An encoder spindle runs in two 12 × 18 × 4 mm ball bearings, bonded into one bore of an aluminium housing. The bore is 18.02 mm and 12 mm deep. The first bearing sits on its floor, and the second has to end flush with the housing's face, because its place sets a 0.5 mm gap between a glass disc and its sensor.

We need something between the two that gives the second bearing a firm stop. The outer rings stand still and are 16.6 mm inside; the inner rings turn and are 13.8 mm outside. The housing gets warm from the motor in front of it. One per encoder, 10,000 a year.

Two bearings take 8 of the 12 mm, so the spacer is a ring 4 mm long. Its length goes straight into the disc's gap, so after turning and parting from tube it is faced to size.

It may touch only the outer rings. A bore of 16 mm covers their faces fully and stays 1.1 mm away from the turning inner rings. The outside is 17.9 mm, which drops into the bore with 0.06 mm a side and leaves a wall of 0.95 mm.

6061 aluminium grows with the warm housing at nearly the same rate, so the spacer neither works loose between the outer rings nor forces them apart. The load is light, and a harder metal would gain nothing.

The model, in build123d:

```python
"""Bearing spacer."""

from functools import cache
from build123d import *

ENCODER_BEARING = (12, 18, 4, 13.8, 16.6)
ENCODER_SEAT_L = 12
BEARING_SPACER_D, BEARING_SPACER_BORE, BEARING_SPACER_L = 17.9, 16, ENCODER_SEAT_L - 2 * ENCODER_BEARING[2]


def ring(outer, inner):
    with BuildSketch() as face:
        Circle(outer / 2)
        Circle(inner / 2, mode=Mode.SUBTRACT)
    return face.sketch


@cache
def make_bearing_spacer():
    """Stands between the outer rings, so that the rear bearing has a stop and sets the disc's gap."""
    with BuildPart() as spacer:
        extrude(ring(BEARING_SPACER_D, BEARING_SPACER_BORE), BEARING_SPACER_L)
    return spacer.part


result = make_bearing_spacer()
```
